One of these stands under each end of a floor-standing transformer and carries it on the ground. Measure from the inner face of the case side, the ground, and the middle of the depth.

- The floor sheet lies on it, 80 mm up, and is joined to it for good. The sheet's folded front and rear edges are 494 mm apart inside. 43 mm up they turn inward to 437 mm apart; they end 8.5 mm short of the side.
- Two 1/2 inch anchors at ±200 mm, 43.5 mm in from the side, set from above through 30 mm holes in the floor.
- Two M10 hold-down bolts through the floor at ±95 mm, 33.5 mm in. A rubber pad 45 mm wide round each presses down with 613 N.
- M8 earth studs at ±150 mm, 43.5 mm in, at one end of the transformer only.
- The side is held by three M6 screws at -180, 0 and 180 mm, 40 mm up, driven from outside.
- Forks need the space beyond 100 mm from the side.
- Indoor use; 3,000 a year.

The pads press 33.5 mm in from the side, so the rail has to carry an overhanging load and still leave room for an anchor below. A channel with its back to the case side does both: one flange under the floor, one on the ground.

The pads' lever to the back sets the thickness. Counting only the 45 mm beside a pad, 613 N x 32 mm over 88 mm³ gives 223 MPa in the back. Steel S355 of 3.42 mm takes that; 1.52 mm sheet would see over 1,100 MPa.

I laser cut the blank and fold it with a 4 mm inside radius. It is 489 mm long, so it slides between the floor's edges with 5 mm to spare. Their turned-in parts reach into the channel's mouth and stop 5 mm short of its back. The upper flange has 34 mm holes over the 18 mm anchor holes, 2 mm larger all round than the floor's openings. The back has 8.7 mm holes for clinch nuts, so the side screws need no spanner behind them. Powder coat follows welding to the floor, with the floor masked round the earth studs, as paint there would insulate the earth connections.

The part in build123d (millimetres):

```python
"""Base rail."""

from collections import namedtuple
from build123d import *

UP = (0, 0, 1)
FRONT = (0, 1, 0)
BOTH = (1, -1)
SKIN = 1.52
RAIL_T, RAIL_R = 3.42, 4
CORNER_R = 2
CLEAR = {6: 7.5, 8: 9, 10: 11, 12: 13.5}  # hole for each thread
WIDTH = 770
SIDE_SCREW_Y = 180
CLINCH_HOLE = 8.7
RAIL_W, RAIL_H, RAIL_L = 67, 80, 489
RAIL_X = WIDTH / 2 - SKIN
ANCHOR_D, ANCHOR_X, ANCHOR_Y = 18, 340, 200  # for 1/2 in floor anchors
ACCESS_D = 34
PAD_X = 350
STACK = 120
BOARD_T = 6  # board between the transformer's core and its clamp
CLAMP_Y = STACK / 2 + BOARD_T
GAUGE = 29  # from the clamp's back to its holes for the hold-down bolts
GAUGE_Y = CLAMP_Y + GAUGE
EARTH_X, EARTH_Y = 340, 150  # studs for the bonding jumper and the core strap, on one rail
Fold = namedtuple("Fold", "t r width line holes corner", defaults=((), CORNER_R))


def channel(t, r, length, flange, web, holes):
    m = t / 2
    return Fold(t, r, length, [(flange, web - m), (m, web - m), (m, m), (flange, m)], holes)


def mirrored(x, y, z):
    return [(x, y, z), (-x, y, z)]


RAIL_NUTS = [(k * SIDE_SCREW_Y, RAIL_T / 2, RAIL_H / 2) for k in (-1, 0, 1)]
RAIL = channel(RAIL_T, RAIL_R, RAIL_L, RAIL_W, RAIL_H, [
    (ANCHOR_D, UP, mirrored(ANCHOR_Y, RAIL_X - ANCHOR_X, RAIL_T / 2)),
    (CLINCH_HOLE, FRONT, RAIL_NUTS),
    *[(d, UP, mirrored(y, RAIL_X - x, RAIL_H - RAIL_T / 2))
      for d, x, y in ((CLEAR[10], PAD_X, GAUGE_Y), (CLEAR[8], EARTH_X, EARTH_Y), (ACCESS_D, ANCHOR_X, ANCHOR_Y))]])
fold = RAIL

with BuildPart() as piece:
    with BuildSketch(Plane.YZ):
        with BuildLine(mode=Mode.PRIVATE) as middle:
            FilletPolyline(*fold.line, radius=fold.r + fold.t / 2)
        for side in (Side.LEFT, Side.RIGHT):
            make_face(middle.wire().offset_2d(fold.t / 2, side=side).edges())
    extrude(amount=fold.width / 2, both=True)
    if fold.corner:
        tips = [Vector(s * fold.width / 2, *fold.line[i]) for s in BOTH for i in (0, -1)]
        fillet([piece.edges().sort_by_distance(tip)[0] for tip in tips], fold.corner)
    for d, axis, points in fold.holes:
        with Locations(*[Plane(p, z_dir=axis) for p in points]):
            Cylinder(d / 2, 2 * fold.t, mode=Mode.SUBTRACT)

result = piece.part
```
